This pin joins a link to one jaw of a log grapple and takes 28 kN as the link pushes or pulls. All positions are distances to one side of the jaw's middle plane. Two 8 mm cheeks with 25 mm holes begin at 30 and 55 mm, and the link's 15 mm bronze bush runs between them. A boss on the outer cheek ends at 79 mm, with a 6.4 mm cross hole at 73 mm for a lock bolt. The jaw's side plate stands at 108 mm and has no opening here. Toward the middle there is 138 mm free, up to the opposite side plate. Depots must be able to remove the pin even when it is stuck. Production is 300 a year.

With only 27 mm beyond its outer end, the pin cannot leave that way. It has to be drawn toward the middle, where it has room to come right out of both cheeks. A length of 51 mm runs from the inner cheek's face to 2 mm beyond the boss.

The inner end has an M8 thread for a puller, since nothing can be driven from behind. The cross hole lies 8 mm from the outer end, inside the boss and away from the loaded length.

Two shear planes share 28 kN, which gives 29 MPa in the outer one and 32 MPa in the inner one, where the M8 thread takes 50 mm² of the section. Bending between the cheeks is 14 kN × 8.75 mm = 122 N·m, or about 81 MPa. The pin is turned from heat-treated 42CrMo4, induction-hardened for wear in bronze and ground to 24.92 mm, with 1 mm chamfers.

The part in CadQuery (millimetres):

```python
"""Link pin. z = 0 at its outer end, 81 mm from the jaw's middle plane; z runs toward the middle.
The jaw's side plate stands behind the outer end, so the pin is drawn out by the thread in its inner end."""

from math import radians, tan
import cadquery as cq

LEAD = 1
PIN_HOLE = 25
PIN_D = PIN_HOLE - 0.08
CORE = {6: 5, 8: 6.8}  # tap drills
PLATE_T = 8
LEVER_Y, LINK_GAP = 30, 17  # inner face of the inner cheek; room for the link
THIRD_Y = LEVER_Y + PLATE_T + LINK_GAP
PIN_BOSS_L = 16
LOCK_HOLE_D = 6.4
LOCK_AT = 10
PIN_PROUD = 2
LINK_PIN_L = THIRD_Y + PLATE_T + PIN_BOSS_L + PIN_PROUD - LEVER_Y
PIN_LOCK_AT = PIN_BOSS_L + PIN_PROUD - LOCK_AT
PULLER_D, PULLER_THREAD, PULLER_DEPTH = 8, 12, 16

plain_pin = cq.Workplane("XY").circle(PIN_D / 2).extrude(LINK_PIN_L).faces("<Z or >Z").edges().chamfer(LEAD)

lock_hole = (
    cq.Workplane("YZ", origin=(0, 0, PIN_LOCK_AT))
    .circle(LOCK_HOLE_D / 2)
    .extrude(PIN_D, both=True)
)

puller_thread = (
    cq.Workplane("XY", origin=(0, 0, LINK_PIN_L))
    .circle(PULLER_D / 2)
    .extrude(-PULLER_THREAD)
)

# the tap drill's hole, with the drill's point under its full depth
core_r = CORE[PULLER_D] / 2
core_end = LINK_PIN_L - PULLER_DEPTH
puller_core = (
    cq.Workplane("XZ")
    .polyline([
        (0, LINK_PIN_L),
        (core_r, LINK_PIN_L),
        (core_r, core_end),
        (0, core_end - core_r / tan(radians(118 / 2))),
    ])
    .close()
    .revolve(360, (0, 0), (0, 1))
)

result = plain_pin.cut(lock_hole).cut(puller_thread).cut(puller_core)
```
